Lower body of a palm-sized folding quadcopter. It carries arms, electronics and battery. Datum: body centre, z up from the ground, camera toward -y; mm.
- Arms: pivots (±16.4, ±16.4), bore 3.55, barrel 8.1 across, underside z 12.7. Beams 5.4 wide fold clockwise 121° from the diagonals (front left 110°). Each has a sprung tooth, 45° flanks, 3.45 to 4.15 from the pivot, to be caught at both ends. Two 0.5 leads come down 2.9 from the pivot.
- Cover: seam z 15.1; bosses end at z 14.2 on the pivots.
- Board: underside z 15, holes (12.8, -9.2) and (-12.8, 9.2); USB socket below it, 7.5 wide, at x -2.4, rear. Also below it: the cell's socket, 5.6 x 6.6 at (2.4, -8), plugged in through the floor, and five lamps that shine out through the walls, at (±11.2, -5.8) to the sides and at (±8.6, 12.2) and (4.6, 12.9) to the rear.
- Battery box: 22.6 x 28.8, rim z 12.5, holes (±12.9, -2.4).
- Lens neck: 5.6, z 15.5, front.
- Loads: 10 N on an arm 15 out, against its stops; 20 N sideways on the box.
- 100,000 yearly.

Almost everything here meets the part from above or below, so I mould it in ABS, parted at the seam, with 1 mm walls. Wall openings for lens, USB socket and lamps run up to the seam and need no slides. Where the board screws' bosses and two of the leads' covers are cut back for the battery box, their faces lean 1° away from it on the way down; leaning 1° toward it, they would make an undercut of up to 0.035 mm.

Under each pivot a round lobe ends at z 12.6, 0.1 below the barrel. The arm's 3.55 bore turns on its 3.4 mm post, which has a 1.6 hole for a screw into the cover's boss. Two V notches in the lobe's rim catch the tooth. A ring groove 0.9 wide, 2.9 from the pivot, takes the leads, and a branch leads them into the body.

A push of 10 N at 15 mm comes back as about 10 x 15/4 = 38 N on a stop 4 mm from the pivot, so the stops for the folded arms are shoulders of the wall beside the lobe. The front left one stands further forward to end the travel at 110°.

Rails 0.9 high, 0.1 clear of the box, back it against the 20 N.

CAD program (CadQuery, mm):

```python
"""Chassis."""

import math
import cadquery as cq

WALL = 1
DRAFT = 1
PIVOT = 16.4
ARM = 15
CORNERS = {"front left": -45, "rear left": 45, "rear right": 135, "front right": 225}
FOLD = 121
FOLD_AT_LENS = 110  # the front left arm stops 0.7 short of the lens
FOLDS = {name: FOLD_AT_LENS if name == "front left" else FOLD for name in CORNERS}


def turn(angle):
    return cq.Location((0, 0, 0), (0, 0, 1), angle)


PIVOTS = [turn(angle) * cq.Location((PIVOT * math.sqrt(2), 0, 0)) for angle in CORNERS.values()]
VALLEY = (8.4, 0, 22.6)
SEAM_Z = 15.1
SIDE_X, FRONT_Y = 14.1, 15.75
SKIRT_TIP = (16.9, 13.8)
HOOD_W = 9.1
HOOD_Y = 16
TAIL_W = 14
CAP_R = 5.05
FLANGE_R = 6
FLANGE_END = 4.6
BARREL_R = 4.05
POCKET_R = 4.2
POST_D = 3.4
POST_TOP = 14.2
LOBE_R, LOBE_Z, LOBE_TOP = 4.95, 10.5, 12.6
WELL_R, WELL_W, WELL_Z = 2.9, 0.9, 11.4  # the leads' ring groove in the lobe
WELL_EXIT, WELL_RUN = 128, 4.5  # its branch runs off at a tangent, under the barrel's wall and into the body
TOOTH_LAND = 0.5
TOOTH_R = 0.3
FLANK = 45
LIFT = 0.45
PRELOAD = 0.2  # in a notch the tooth is still lifted so far, and holds the arm flat against the cover
FLOOR_Z = 12.5
FLOOR_TOP = FLOOR_Z + WALL
CHIN_Z, PORT_CHIN_Z = 10.6, 11.4
LIP_AT, LIP_W, LIP_TOP = 4.3, 2.4, 15.8
LEAD_HATCH = ((-1.1, -8.2), (14.2, 7.6))  # centre and size
LAMPS = [(11.2, -5.8, 0), (-11.2, -5.8, 180), (8.6, 12.2, 90), (-8.6, 12.2, 90)]  # place and heading
CHARGE_LAMP, LAMP_WINDOW = (4.6, 12.9, 90), (2.2, 1.3)
BOX_W = 22.6
BOX_L = 28.8
BOX_R = 1.2
BOX_PLAY = 0.1
BOX_SCREWS = [(12.9, -2.4), (-12.9, -2.4)]
EAR_W = 3.6
RAIL_L, RAIL_W, RAIL_H = 21, 1, 0.9  # rails under the chassis take side loads off the box
BEAM_W = 5.4
SWING_W = BEAM_W + 0.06
LENS_Z = 15.5
NECK_D = 5.6
GLUE_GAP = 0.06
BOARD_T = 0.8
FLIGHT_Z = 15
FLIGHT_TOP = FLIGHT_Z + BOARD_T
BOARD_SCREWS = [(12.8, -9.2), (-12.8, 9.2)]  # beside the battery box
USB_AT, USB = (-2.4, 12), (7.5, 5, 2.45)  # USB Micro-B receptacle
HEAD_D = 2.7
PILOT_D = 1.1
CLEAR_D = 1.6
BOARD_SCREW_L = 4
BOSS_D = 3
BOSS_Z = FLIGHT_TOP - BOARD_SCREW_L - 0.5  # the floor of the board screws' blind holes
HEAD_SEAT_Z = 11.7


def polar(radius, angle):
    return radius * math.cos(math.radians(angle)), radius * math.sin(math.radians(angle))


def placed(tool, places):
    """Copies of the tool at all the places."""
    return cq.Workplane(obj=cq.Compound.makeCompound([tool.val().moved(place) for place in places]))


def spots(points):
    return [cq.Location((x, y, 0)) for x, y in points]


def disc(radius, z0, z1, angle=DRAFT):
    """A disc drawn from height z0 to z1, narrowing toward z1."""
    height = abs(z1 - z0)
    end = radius - height * math.tan(math.radians(angle))
    way = cq.Vector(0, 0, math.copysign(1, z1 - z0))
    return cq.Workplane(obj=cq.Solid.makeCone(radius, end, height, cq.Vector(0, 0, z0), way))


def oblong(x0, x1, y0, y1, z0, z1, angle=DRAFT):
    """A rectangle drawn from height z0 to z1, narrowing toward z1, or widening if the angle is negative."""
    return (
        cq.Workplane("XY", origin=((x0 + x1) / 2, (y0 + y1) / 2, z0))
        .rect(x1 - x0, y1 - y0)
        .extrude(z1 - z0, taper=angle)
    )


def swing(fold=FOLD, reach=8):
    """What an arm's beam passes over near its pivot."""
    half = SWING_W / 2
    near = polar(half, -90 - fold)
    along = polar(reach, -fold)
    far = (near[0] + along[0], near[1] + along[1])
    return (
        cq.Workplane("XY", origin=(0, 0, SEAM_Z))
        .polyline([(0, half), near, far, polar(2 * reach, -fold / 2), (reach, half)])
        .close()
        .extrude(FLOOR_Z - SEAM_Z, taper=0.6)
    )


def shrunk(corners, inset):
    """The anticlockwise polygon with all its sides moved in, and its corners kept sharp."""
    normals = []
    for (x0, y0), (x1, y1) in zip(corners, corners[1:] + corners[:1]):
        length = math.hypot(x1 - x0, y1 - y0)
        normals.append(((y0 - y1) / length, (x1 - x0) / length))
    moved = []
    for i, (x, y) in enumerate(corners):
        (ax, ay), (bx, by) = normals[i - 1], normals[i]
        scale = inset / (1 + ax * bx + ay * by)
        moved.append((x + scale * (ax + bx), y + scale * (ay + by)))
    return moved


def skirt(z1, inset=0):
    """The body from the seam down to z1, with a relief at each pivot for the folded beam."""
    far, near = SKIRT_TIP
    half = [(SIDE_X, 0), (far, near), (near, far), (TAIL_W / 2, FRONT_Y), (-near, FRONT_Y), (-far, near)]
    corners = half + [(-x, -y) for x, y in half]
    spread = (SEAM_Z - z1) * math.tan(math.radians(DRAFT))
    top = [(x, y, SEAM_Z) for x, y in shrunk(corners, inset)]
    bottom = [(x, y, z1) for x, y in shrunk(corners, inset + spread)]
    sides = [[top[i - 1], top[i], bottom[i], bottom[i - 1]] for i in range(len(top))]
    faces = [
        cq.Face.makeFromWires(cq.Wire.makePolygon([cq.Vector(*p) for p in loop], close=True))
        for loop in [top, bottom] + sides
    ]
    body = cq.Workplane(obj=cq.Solid.makeSolid(cq.Shell.makeShell(faces)))
    width = SWING_W / 2 + inset
    relief = oblong(-BARREL_R - inset, ARM + inset, -width, width, SEAM_Z, z1, -DRAFT)
    return body.cut(placed(relief, [pivot * turn(-FOLD) for pivot in PIVOTS]))


def wrap(radius):
    """The shoulder that wraps the anticlockwise side of a barrel."""
    return disc(radius, SEAM_Z, FLOOR_Z).intersect(
        oblong(-radius - 1, FLANGE_END, BEAM_W / 2, radius + 1, SEAM_Z, FLOOR_Z)
    )


def lens_notch():
    """The bezel's seat in the front wall, open upward."""
    radius = NECK_D / 2 + GLUE_GAP
    return (
        cq.Workplane("XZ", origin=(0, -HOOD_Y - 0.5, 0))
        .pushPoints([(0, LENS_Z)])
        .circle(radius)
        .extrude(-WALL - 0.9)
        .pushPoints([(0, LENS_Z + 1)])
        .rect(2 * radius, 2)
        .extrude(-WALL - 0.9)
    )


def lead_way(z0, z1):
    """Both shells' walls stop short of the motor leads where these rise into the body."""
    inner, outer, start, end = 3, CAP_R + 0.4, 150, 190
    middle = (start + end) / 2
    return (
        cq.Workplane("XY", origin=(0, 0, z0))
        .moveTo(*polar(outer, start))
        .threePointArc(polar(outer, middle), polar(outer, end))
        .lineTo(*polar(inner, end))
        .threePointArc(polar(inner, middle), polar(inner, start))
        .close()
        .extrude(z1 - z0)
    )


def usb_notch():
    """The charge socket's way through the chassis' rear wall."""
    half = USB[0] / 2 + 0.2
    return oblong(USB_AT[0] - half, USB_AT[0] + half, USB_AT[1] - 2.6, FRONT_Y + 1, SEAM_Z, FLIGHT_Z - USB[2] - 0.15, 0)


def lamp_windows():
    """A notch in the chassis' wall before each lamp; they are also the air's way in."""
    width, height = LAMP_WINDOW
    window = oblong(0, 5, -width / 2, width / 2, SEAM_Z, SEAM_Z - height)
    return placed(window, [cq.Location((x, y, 0)) * turn(heading) for x, y, heading in (*LAMPS, CHARGE_LAMP)])


def well_branch(width, z0, z1, angle=DRAFT):
    """The leads' way from the ring groove to the body."""
    return (
        cq.Workplane("XY", origin=(WELL_R, WELL_RUN / 2, z0))
        .slot2D(WELL_RUN + width, width, 90)
        .extrude(z1 - z0, taper=angle)
        .rotate((0, 0, 0), (0, 0, 1), WELL_EXIT)
    )


def pivot_post():
    """The hollow post that the arm is set on."""
    return disc(POST_D / 2, LOBE_TOP, POST_TOP).edges(">Z").chamfer(0.2)


def detent_notch():
    """The tooth sits on both its flanks, and clears its floor."""
    below = 0.1
    tip = LOBE_TOP - LIFT + PRELOAD - below
    land = TOOTH_LAND - 2 * below / math.tan(math.radians(FLANK))
    spread = (LOBE_TOP - tip) / math.tan(math.radians(FLANK))
    return (
        cq.Workplane("YZ", origin=(WELL_R, 0, 0))
        .polyline([(-land / 2, tip), (land / 2, tip), (land / 2 + spread, LOBE_TOP), (-land / 2 - spread, LOBE_TOP)])
        .close()
        .extrude(LOBE_R)
        .edges("|X and <Z")
        .fillet(TOOTH_R)
    )


def pilot(z0, z1):
    """A screw's pilot hole from z0 to z1, with a lead-in at z0."""
    way = cq.Vector(0, 0, math.copysign(1, z1 - z0))
    lead_in = cq.Solid.makeCone(PILOT_D / 2 + 0.2, PILOT_D / 2, 0.3, cq.Vector(0, 0, z0), way)
    return disc(PILOT_D / 2 , z0, z1, 0).union(cq.Workplane(obj=lead_in)) if False else (
        cq.Workplane("XY", origin=(0, 0, z0)).circle(PILOT_D / 2).extrude(z1 - z0).union(cq.Workplane(obj=lead_in))
    )


def chassis_underside():
    """What hangs under the floor round the battery box: its rails, the board screws' bosses and the covers of the leads' ways."""
    edge = BOX_W / 2 + BOX_PLAY
    boss = disc(BOSS_D / 2, FLOOR_Z, BOSS_Z - 0.7).edges("<Z").fillet(0.8)
    cover = well_branch(WELL_W + 1.8, FLOOR_Z, LOBE_Z)
    rail = (  # each rail leads the box in
        cq.Workplane("XZ")
        .polyline([
            (edge, FLOOR_Z), (edge, FLOOR_Z - RAIL_H / 2), (edge + 0.4, FLOOR_Z - RAIL_H),
            (edge + RAIL_W, FLOOR_Z - RAIL_H), (edge + RAIL_W, FLOOR_Z),
        ])
        .close()
        .extrude(RAIL_L / 2, both=True)
    )
    underside = rail.union(rail.mirror("YZ"))
    ear_w = EAR_W + 7 * BOX_PLAY
    for x, y in BOX_SCREWS:  # a tapered gap in it leads the box's ear in
        underside = underside.cut(
            cq.Workplane("XY", origin=(x - math.copysign(EAR_W / 2, x), y, FLOOR_Z - RAIL_H))
            .slot2D(EAR_W + ear_w, ear_w)
            .extrude(RAIL_H, taper=15)
        )
    box_plan = (
        cq.Sketch()
        .rect(BOX_W + 2 * BOX_PLAY, BOX_L + 2 * BOX_PLAY)
        .vertices()
        .fillet(BOX_R + 0.7 * BOX_PLAY)
        .reset()
    )
    box = (  # it widens downward, so that the mould opens
        cq.Workplane("XY", origin=(0, 0, FLOOR_Z))
        .placeSketch(box_plan)
        .extrude(LOBE_Z - FLOOR_Z, taper=-DRAFT)
    )
    return underside.union(placed(boss, spots(BOARD_SCREWS))).union(placed(cover, PIVOTS)).cut(box)


chin_back = BOX_L / 2 + BOX_PLAY
hatch_at, hatch = LEAD_HATCH
chassis = (
    skirt(FLOOR_Z)
    .union(oblong(-HOOD_W / 2, HOOD_W / 2, -HOOD_Y, -chin_back, SEAM_Z, CHIN_Z))
    .union(oblong(USB_AT[0] - 4.8, USB_AT[0] + 4.8, chin_back, FRONT_Y - 0.1, FLOOR_TOP, PORT_CHIN_Z))
    .union(placed(wrap(FLANGE_R - 0.1), PIVOTS))
    .union(placed(disc(LOBE_R, SEAM_Z, LOBE_TOP), PIVOTS))
    .cut(skirt(FLOOR_TOP, WALL))
    .cut(oblong(-HOOD_W / 2 + WALL, HOOD_W / 2 - WALL, -HOOD_Y + WALL, -VALLEY[0], SEAM_Z, FLOOR_TOP))
    .cut(placed(swing(), PIVOTS))
    .cut(placed(lead_way(FLOOR_TOP, SEAM_Z), PIVOTS))
)

# this arm's earlier stop
stop = oblong(3, 5.6, -SWING_W / 2 - 1.5, -SWING_W / 2, SEAM_Z, FLOOR_Z, 0)
chassis = chassis.union(placed(stop, [PIVOTS[0] * turn(-FOLD_AT_LENS)])).union(chassis_underside())

groove = (
    cq.Workplane("XY", origin=(0, 0, LOBE_TOP))
    .circle(WELL_R + WELL_W / 2)
    .circle(WELL_R - WELL_W / 2)
    .extrude(WELL_Z - LOBE_TOP)
)
head_seat = cq.Workplane("XY", origin=(0, 0, LOBE_Z)).circle(HEAD_D / 2 + 0.15).extrude(HEAD_SEAT_Z - LOBE_Z)
clearance = cq.Workplane("XY", origin=(0, 0, LOBE_Z)).circle(CLEAR_D / 2).extrude(POST_TOP - LOBE_Z)
notches = [pivot * turn(-angle) for pivot, fold in zip(PIVOTS, FOLDS.values()) for angle in (0, fold)]
chassis = (
    chassis
    .union(placed(disc(LOBE_R - 0.05, LOBE_TOP, LOBE_Z), PIVOTS))
    .cut(placed(disc(POCKET_R + 0.03, SEAM_Z, LOBE_TOP, 0.6), PIVOTS))
    .cut(placed(groove, PIVOTS))
    .cut(placed(well_branch(WELL_W - 0.05, FLOOR_TOP, WELL_Z, 0), PIVOTS))
    .union(placed(pivot_post(), PIVOTS))
    .cut(placed(head_seat, PIVOTS))
    .cut(placed(clearance, PIVOTS))
    .cut(placed(detent_notch(), notches))
)

# seats for the flight board, with lips that locate the cover
seats = [cq.Location((0, LIP_AT, 0)) * turn(90 - 90 * side) for side in (-1, 1)]
chassis = (
    chassis
    .union(placed(oblong(11.9, 14.2, -LIP_W / 2, LIP_W / 2, FLOOR_TOP, FLIGHT_Z, 0), seats))
    .union(placed(oblong(12.7, 13.6, -LIP_W / 2, LIP_W / 2, FLIGHT_Z, LIP_TOP, 4), seats))
    .union(placed(disc(BOSS_D / 2, FLOOR_TOP, FLIGHT_Z), spots(BOARD_SCREWS + BOX_SCREWS)))
    .cut(placed(pilot(FLIGHT_Z, BOSS_Z), spots(BOARD_SCREWS)))
    .cut(placed(pilot(FLOOR_Z, FLIGHT_Z), spots(BOX_SCREWS)))
)

# for the cell's plug and the camera
lead_hatch = (
    cq.Workplane("XY", origin=(*hatch_at, FLOOR_Z))
    .rect(*hatch)
    .extrude(WALL)
    .edges("|Z")
    .fillet(1)
    .union(oblong(-NECK_D / 2 - GLUE_GAP, NECK_D / 2 + GLUE_GAP, -HOOD_Y + WALL, hatch_at[1], FLOOR_Z, FLOOR_TOP, 0))
)
chassis = chassis.cut(lead_hatch).cut(lens_notch()).cut(usb_notch()).cut(lamp_windows())

result = chassis
```
